We need 6,000 a year of the housing that closes the rear of an oil-filled gear case and carries the motor's adapter. From the joint face backwards, x to the right seen from the motor and y up from the output axis, it holds a 6203 at 0 to 12 mm on the input axis (x 0, y 8) and the cup of a 30202, backed at 11.75 mm, at x -2.1, y 52.9. A 0.5 mm paper gasket lies on the joint face and another under the adapter. The case has two 8 mm dowels at x -28, y 95 and x -24, y -62, and seven M8 threads round the rim, at x ±46, y -62, x ±76, y 11, x ±53, y 95 and x 0, y -62; the adapter seats at 16.5 mm with a 55 mm bore and four M6 screws at 29 mm beside and 18 mm above and below the input axis, and holds a 6006 from 25.5 to 38.5 mm, while the first pinion pushes with 600 N 8 mm in front of the joint, and the oil must stand at y 41.75.

The 30202 must line up with its partner in the case, so the housing is placed by its dowels. Their holes are reamed to 8.03 mm, to slide on, and the screws only clamp.

The overhung pinion loads the 6203 with 600 x 40 / 26 = 920 N. Its 40 mm seat is bored right through, so the input shaft can go in from behind with its bearings on. The taper roller cup gets a blind seat, which takes its thrust and keeps the oil in.

A 9 mm spigot round the input axis does two jobs: it centres the adapter, and its end at 25.5 mm backs the outer ring of the 6006.

The M14 level port is centred at y 48. Its 12.5 mm core hole has its lower edge at 41.75, so the oil runs out at the right height.

It is die cast in A380, hollowed from the front to walls of about 4 mm. The rim is 8.5 mm thick and the middle is raised to 16 mm, which gives depth for the bearings and the M6 threads.

The part in CadQuery (millimetres):

```python
"""Intermediate housing."""

import cadquery as cq
from math import acos, atan2, cos, degrees, dist, radians, sin, tan

MOTOR_AXIS = (0, 8)
HOUSING = 182.5
ADAPTER = 199.5
STOCK, DRAFT, WALL, EDGE_BREAK = 0.5, 1.5, 4, 0.4
GASKET = 0.5  # the paper under the adapter, drawn unsqueezed; the screws squeeze it by a tenth


def polar(r, angle, about=(0, 0)):
    return about[0] + r * cos(radians(angle)), about[1] + r * sin(radians(angle))


def heading(a, b):
    return degrees(atan2(b[1] - a[1], b[0] - a[0]))


def both(half):
    """A symmetric outline or pattern from its right half."""
    return [*half, *[(-x, y) for x, y in reversed(half)]]


def rect(x0, x1, y0, y1):
    (x0, x1), (y0, y1) = sorted((x0, x1)), sorted((y0, y1))
    return [(x0, y0), (x1, y0), (x1, y1), (x0, y1)]


STAGES = {1: (1, 13, 75, 1), 2: (1.25, 14, 55, -1), 3: (2, 13, 53, 1)}  # module, pinion, wheel, the pinion's hand
HELIX = 12
SHIFT = 0.35


def gear(stage, wheel):
    """Module, teeth, profile shift and helix angle."""
    module, small, large, hand = STAGES[stage]
    return (module, large, -SHIFT, -hand * HELIX) if wheel else (module, small, SHIFT, hand * HELIX)


def radii(stage, wheel):
    """Root, pitch and tip radius."""
    module, count, shift, _ = gear(stage, wheel)
    pitch = module * count / 2 / cos(radians(HELIX))
    return pitch + module * (shift - 1.25), pitch, pitch + module * (shift + 1)


CENTRES = {stage: radii(stage, False)[1] + radii(stage, True)[1] for stage in STAGES}
THIRD_AXIS = polar(CENTRES[3], 51.5)
SPAN = dist(MOTOR_AXIS, THIRD_AXIS)
SPREAD = degrees(acos((CENTRES[1] ** 2 + SPAN**2 - CENTRES[2] ** 2) / (2 * CENTRES[1] * SPAN)))
SECOND_AXIS = polar(CENTRES[1], heading(MOTOR_AXIS, THIRD_AXIS) + SPREAD, MOTOR_AXIS)
M7 = 0.01
PLAY = 0.02
BEARINGS = {6207: (35, 72, 17), 6206: (30, 62, 16), 6203: (17, 40, 12), 6006: (30, 55, 13), 6204: (20, 47, 14),
            30204: (20, 47, 15.25), 30202: (15, 35, 11.75)}
TAPERS = {30204: (14, 12, 1, 6.3, -77.809, 87.262), 30202: (11, 10, 0.6, 4.7, -57.987, 65.118)}
SECOND_SEAT = 11.75
TIGHT = (6206, *TAPERS)  # outer rings that a sleeve can reach; the others ride in on their shafts and slide into H7 seats
SEAT = {number: (outside - M7 * (number in TIGHT)) / 2 for number, (_, outside, _) in BEARINGS.items()}
LEAD_L = 1
LEAD_ANGLE = 30
LEAD = LEAD_L * tan(radians(LEAD_ANGLE))
PITCHES = {3: 0.5, 4: 0.7, 5: 0.8, 6: 1, 8: 1.25, 10: 1.5, 14: 1.5, 20: 1.5}
CLEAR = {3: 3.4, 4: 4.5, 5: 5.5, 6: 6.6, 8: 8.4, 10: 11}
ADAPTER_THREAD = (6, 12.5)
PORT_THREAD = (14, 13)
OCTAGON = both([(53, -69), (53, -56), (77, -23), (83, -21), (83, 74), (55, 102)])
SUMP_SCREW = (0, -62)  # keeps the gasket pressed along the sole
JOINT_SCREWS, DOWELS, DOWEL = [*both([(46, -62), (76, 11), (53, 95)]), SUMP_SCREW], [(-28, 95), (-24, -62)], (8, 14)
DOWEL_PLAY = 0.03
LEVEL = (69, 48)
PLATE_T, PLATE_CORNER, PAD_T, HOUSING_SPIGOT = 8.5, 2.5, 16, 9
PAD = both([(50, -40), (82.3, -11), (82.3, 0), (67, 0), (67, 22), (82.3, 22), (82.3, 73.7), (69, 87), (43, 87), (43, 101.3)])
PAD_HOLLOW = both([(48, -36), (76, -11), (76, -4), (63, -4), (63, 26), (77, 26), (77, 72), (66, 83), (39, 83), (39, 96.5)])
ADAPTER_SCREWS = rect(-29, 29, -18, 18)


def turned(outline):
    """A closed outline of (radius, z), revolved."""
    return cq.Workplane("XZ").polyline(outline).close().revolve(360, (0, 0, 0), (0, 1, 0))


def rod(r, z0, z1, taper=0):
    """A round from z0 to z1 that narrows by the taper."""
    return turned([(0, z0), (r, z0), (r - abs(z1 - z0) * tan(radians(taper)), z1), (0, z1)])


def placed(body, *points, z=0):
    """Copies of a body at points of the plan."""
    return cq.Workplane("XY").newObject([body.val().moved(cq.Location((x, y, z))) for x, y in points])


def rounded(outline, corner):
    """The face of a polygon with rounded corners."""
    face = cq.Face.makeFromWires(cq.Wire.makePolygon(outline, close=True))
    return face.fillet2D(corner, face.Vertices())


def drafted(base, z0, z1, taper=DRAFT):
    """A face with a smooth outline of lines and arcs, drawn up from z0 to z1, narrowing by the taper."""
    up = cq.Vector(0, 0, z1 - z0)
    sides, rim = [], []
    for edge in base.Edges():
        start, middle, end = [edge.positionAt(t) for t in (0, 0.5, 1)]
        inward = [edge.tangentAt(t).cross(cq.Vector(0, 0, 1)) for t in (0, 0.5, 1)]
        probe = middle + inward[1] * 0.01
        way = -1 if cq.Vertex.makeVertex(*probe.toTuple()).distance(base) > 0.005 else 1
        inset = way * up.z * tan(radians(taper))
        top = [p + n * inset + up for p, n in zip((start, middle, end), inward)]
        if edge.geomType() == "LINE":
            sides.append(cq.Face.makeFromWires(cq.Wire.makePolygon([start, end, top[2], top[0]], close=True)))
            rim.append(cq.Edge.makeLine(top[0], top[2]))
        else:
            centre = edge.arcCenter()
            axis = (start - centre).cross(middle - centre)
            profile = cq.Wire.makePolygon([centre, start, top[0], centre + up], close=True)
            sector = cq.Solid.revolve(profile, [], degrees(edge.Length() / edge.radius()), centre, centre + axis)
            sides.extend(f for f in sector.Faces() if f.geomType() == "CONE")
            rim.append(cq.Edge.makeThreePointArc(*top))
    lid = cq.Face.makeFromWires(cq.Wire.assembleEdges(rim))
    body = cq.Solid.makeSolid(cq.Shell.makeShell([base, *sides, lid]))
    return cq.Workplane(obj=body.moved(cq.Location((0, 0, z0))))


def drilled(d, depth):
    """A hole down from z = 0, with the drill's point."""
    tip = -depth - (d / 2 - 0.2) * tan(radians(20))
    return turned([(0, 1), (d / 2, 1), (d / 2, -depth), (0.2, tip), (0, tip)])


def pilot(size, depth):
    """Diameter and depth of the hole under a thread."""
    return round(size - PITCHES[size] + 0.01, 1), depth + 1.6 * PITCHES[size]


def tapped(size, depth):
    return drilled(*pilot(size, depth)).union(rod(size / 2, 1, -depth))


def mouth(r, z, way):
    """The outline of a seat's lead-in at z; the seat goes on that way."""
    return [(r + LEAD, z), (r, z + way * LEAD_L)]


def seat(number, start, floor):
    """A bearing's bore with its lead-in."""
    return turned([(0, start), *mouth(SEAT[number], start, 1 if floor > start else -1), (SEAT[number], floor), (0, floor)])


def dowel_hole(play=0):
    return rod((DOWEL[0] + play) / 2, 1, -8).union(drilled(DOWEL[0] - 0.2, 9))


def joint_mouth():
    """The opening in the joint between case and intermediate housing."""
    outline = both([(42, -65), (79, -14), (79, 72.3), (53.3, 98), (11, 98), (10, 94)])
    return (
        cq.Sketch()
        .polygon([*outline, outline[0]])
        .push([*JOINT_SCREWS, *DOWELS])
        .circle(6.4, mode="s")
        .reset()
        .clean()
        .vertices()
        .fillet(2)
        .reset()
        .faces()
        .val()
    )


HOUSING_L = ADAPTER - GASKET - HOUSING
HOUSING_TAPS = [(x, y + MOTOR_AXIS[1]) for x, y in ADAPTER_SCREWS]


def housing_casting():
    end = HOUSING_L + HOUSING_SPIGOT + STOCK
    housing = drafted(rounded(OCTAGON, PLATE_CORNER), -STOCK, PLATE_T).faces(">Z").edges().fillet(EDGE_BREAK)
    housing = housing.union(drafted(rounded(PAD, 2), PLATE_T - 1, PAD_T)).faces(">Z").edges().fillet(1)
    hollow = drafted(joint_mouth(), -1, PAD_T, 2.5)
    below = cq.Workplane("XY", origin=(0, 0, PLATE_T - WALL)).rect(200, 250).extrude(-10)
    housing = housing.cut(hollow.intersect(below))
    housing = housing.cut(drafted(rounded(PAD_HOLLOW, 3), 0, PAD_T - WALL, 3).intersect(hollow))
    # bearing bosses, the adapter's seat and spigot, the level port, and the boss that shuts the lower dowel in
    rib = cq.Workplane("XY", origin=(0, 0, 13)).polyline(rect(-10, 8, 27, 36)).close().extrude(-13 - STOCK, taper=2)
    housing = (
        housing.union(placed(rod(24, 13, -STOCK, 2), MOTOR_AXIS))
        .union(placed(rod(22.5, 13, -STOCK, 2), SECOND_AXIS))
        .union(placed(rod(10, 13, 7, 3), LEVEL))
        .union(placed(rod(6.7, 13, -STOCK, 2), *HOUSING_TAPS))
        .union(rib)
        .union(placed(rod(28.1, 15, end, 1), MOTOR_AXIS))
        .union(placed(rod(19.4, PAD_T, HOUSING_L, 45), SECOND_AXIS))
        .union(placed(rod(6.3, 8, 13, 5), DOWELS[1]))
    )
    for p, r in ((MOTOR_AXIS, 43.4), (LEVEL, 11.4)):  # bevelled, so facing leaves no sharp edge
        housing = housing.union(placed(rod(r, PAD_T, HOUSING_L + STOCK, 45), p))
    bore = turned([(0, -1), (19.7, -1), (19.4, 10.5), (19.6, 16), (23.2, 16), (23.7, 27), (0, 27)])
    return (
        housing.cut(placed(bore, MOTOR_AXIS))
        .cut(placed(rod(17.2, -1, SECOND_SEAT - STOCK, 1), SECOND_AXIS))
        .cut(placed(rod(14.5, 11, 13.3, 5), SECOND_AXIS))
        .cut(placed(rod(5.9, 18, 9, 3), LEVEL))
        .cut(placed(rod(3.4, -1, 9, 3), *DOWELS))
        .cut(placed(rod(2.3, HOUSING_L + 1, 5, 2), *HOUSING_TAPS))
    )


end = HOUSING_L + HOUSING_SPIGOT
housing = housing_casting().intersect(rod(200, 0, end))
joint = max(housing.faces("<Z").vals(), key=lambda f: f.BoundingBox().xlen)
housing = housing.newObject(joint.outerWire().Edges()).chamfer(EDGE_BREAK)
housing = (
    housing.cut(placed(turned(rect(SEAT[6006] - PLAY, 45, HOUSING_L, end)), MOTOR_AXIS))
    .cut(placed(seat(6203, PAD_T, 0), MOTOR_AXIS))
    .cut(placed(seat(30202, 0, SECOND_SEAT), SECOND_AXIS))
    .cut(placed(rod(12, 0, 3).union(tapped(*PORT_THREAD)), LEVEL, z=HOUSING_L))  # M14 x 1.5 port
    .cut(placed(tapped(*ADAPTER_THREAD), *HOUSING_TAPS, z=HOUSING_L))
    .cut(placed(dowel_hole(DOWEL_PLAY).rotate((0, 0, 0), (1, 0, 0), 180), *DOWELS))
    .cut(cq.Workplane("XY").pushPoints(JOINT_SCREWS).circle(CLEAR[8] / 2).extrude(end, both=True))
)

result = housing
```
